People push and pull a loaded trolley by this grip, often with gloves on, with up to 220 N.

It is carried by two vertical legs, 25 mm tubes whose axes are 345 mm apart; take the plane through those axes as x = 0, with x pointing out to the user. A third vertical 25 mm tube stands midway between them in the same plane, and knuckles need at least 65 mm clear of it. The trolley's turning circle allows a reach of 200 mm at most. Sideways, nothing may project beyond the legs, because racking is close by. The trolley is used indoors. Each has one at both ends, which makes 4,000 a year.

A single tube, bent to a U and joined to both legs, gives a grip across the whole width and rounded corners towards the racking. I take 25 x 1.5 S355-grade steel tube. Treated as a simple beam between the legs, it sees 220 N x 345 mm / 4 = 19 N m, or 31 MPa.

The grip's axis is 102.5 mm out, which leaves 77.5 mm clear of the middle tube. Both bends have a 50 mm radius, two diameters, so one bending tool serves. That leaves 245 mm of straight grip and a straight of 46.5 mm at each end for the clamp.

The ends are coped to the 25 mm legs and cut off 6 mm short of the legs' axes, so the tips are blunt enough to weld.

CAD program (CadQuery, mm):

```python
"""Handle."""

import cadquery as cq

LENGTH = 1760
WIDTH = 375
CHASSIS_L = 1500
TUBE_D = 25
HANDLE_R = 50
TUBE_T = 1.5
SOCKET_D = 30
FRAME_X, LEG_Y = (CHASSIS_L + SOCKET_D) / 2, (WIDTH - SOCKET_D) / 2
HANDLE_REACH = (LENGTH - TUBE_D) / 2 - FRAME_X
COPE_BACK = 6  # a coped end stops this far from the other tube's axis, so that its tips are blunt


def bent_u(start, reach, radius):
    """Tube bent to a U in the xy plane, with its ends at x = start."""
    path = (
        cq.Workplane("XY")
        .moveTo(start, -LEG_Y)
        .lineTo(reach - radius, -LEG_Y)
        .tangentArcPoint((reach, -LEG_Y + radius), relative=False)
        .lineTo(reach, LEG_Y - radius)
        .tangentArcPoint((reach - radius, LEG_Y), relative=False)
        .lineTo(start, LEG_Y)
    )
    return (
        cq.Workplane("YZ", origin=(start, -LEG_Y, 0))
        .circle(TUBE_D / 2)
        .circle(TUBE_D / 2 - TUBE_T)
        .sweep(path)
    )


copes = (
    cq.Workplane("XY")
    .pushPoints([(0, -LEG_Y), (0, LEG_Y)])
    .circle(TUBE_D / 2)
    .extrude(TUBE_D, both=True)
)
handle = bent_u(COPE_BACK, HANDLE_REACH, HANDLE_R).cut(copes)

result = handle
```
